- In an outboard regulator, joins one stator phase to three semiconductors and spreads their heat into a cooled floor.
- Datum: x from the power stage's middle toward the stator plug, y from the bar's centre line, z from its back.
- Back: bonded to the floor through 0.25 mm insulating film of 2 W/mK.
- Diode tab, 10 mm wide: x = -7 to 8.5, up to 14 W. Thyristor tab, 10 mm wide: x = 23.5 to 39, up to 19 W. Both soldered on top.
- Two leads of another diode land on top at x = -17 to -13, y = ±2.54.
- Stator blade: a tail 8.5 mm wide with its flat face at x = 46.1, from z = 8 to 14.3, up to 0.5 mm off centre.
- Equal bars lie at 11.5 mm centres; another conductor ends at x = -19.
- Plastic is moulded round the bar; a 2 mm mould pin at x = -9.75 locates it.
- 45 A rms. 60,000 a year.

One strip of tinned copper does the work of conductor, heat spreader and terminal. It is stamped from 1.2 mm stock and bent in the same die.

A width of 10.5 mm gives each 10 mm tab a full seat and leaves 1 mm to the next bar. The film under the thyristor then costs 0.25/(2 × 10.5 × 15.5) in mm and W/mK, which is 0.77 K/W, or 15 K at 19 W, before the copper spreads anything.

At the stator end the bar narrows to 8.5 mm and turns up, with an inner radius of 1.2 mm, to meet the blade's tail. The narrower uprights stand 3 mm apart, so solder cannot easily bridge them. The neck is the bar's smallest section under the full phase current: 45 A/(8.5 × 1.2 mm²) = 4.4 A/mm².

The bar starts at x = -17.5, just before the landing leads and 1.5 mm from the next conductor. The pin's hole falls between those leads and the diode tab, where nothing is soldered.

CAD program (build123d, mm):

```python
"""Phase bar."""

from functools import cache
from build123d import *

LENGTH = 109
SEAT_Z = 17.5
TAB_T = 0.8
TAIL_W = 8.5
RISER_X = -8
TIPS_Z = 3
SHEET_T = 0.25
BAR_W = 10.5
BAR_T = 1.2
PHASE_END_X, NECK_X, LOCATOR_X, LOCATOR_D = -17.5, 42, -9.75, 2
UPRIGHT_X, UPRIGHT_Z = LENGTH / 2 + RISER_X - (TAB_T + BAR_T) / 2, SEAT_Z - SHEET_T - TIPS_Z


def crank(points, thickness, width):
    """A strip bent along points (x, z), with inner radii of one thickness."""
    with BuildPart() as strip:
        with BuildLine(Plane.XZ):
            FilletPolyline(points, radius=1.5 * thickness)
        with BuildSketch(Plane.YZ.offset(points[0][0])):
            with Locations((0, points[0][1])):
                Rectangle(width, thickness)
        sweep()
    return strip.part


def phase_edge():
    """One side of a phase bar; it narrows to the width of a tail, so that solder cannot bridge two uprights."""
    bar, neck = BAR_W / 2, TAIL_W / 2
    return [(PHASE_END_X, bar), (NECK_X - (bar - neck), bar), (NECK_X, neck)]


@cache
def make_phase_bar():
    """Takes a phase from its blade to the tabs of a thyristor and a lower diode, and to the leads of an upper diode."""
    with BuildPart() as bar:
        with BuildSketch():
            Polygon(*[(x, -y) for x, y in phase_edge()], *reversed(phase_edge()), align=None)
        extrude(amount=BAR_T)
        add(crank([(NECK_X, BAR_T / 2), (UPRIGHT_X, BAR_T / 2), (UPRIGHT_X, UPRIGHT_Z)], BAR_T, TAIL_W))
        with Locations((LOCATOR_X, 0)):
            Hole(LOCATOR_D / 2)
    return bar.part


result = make_phase_bar()
```
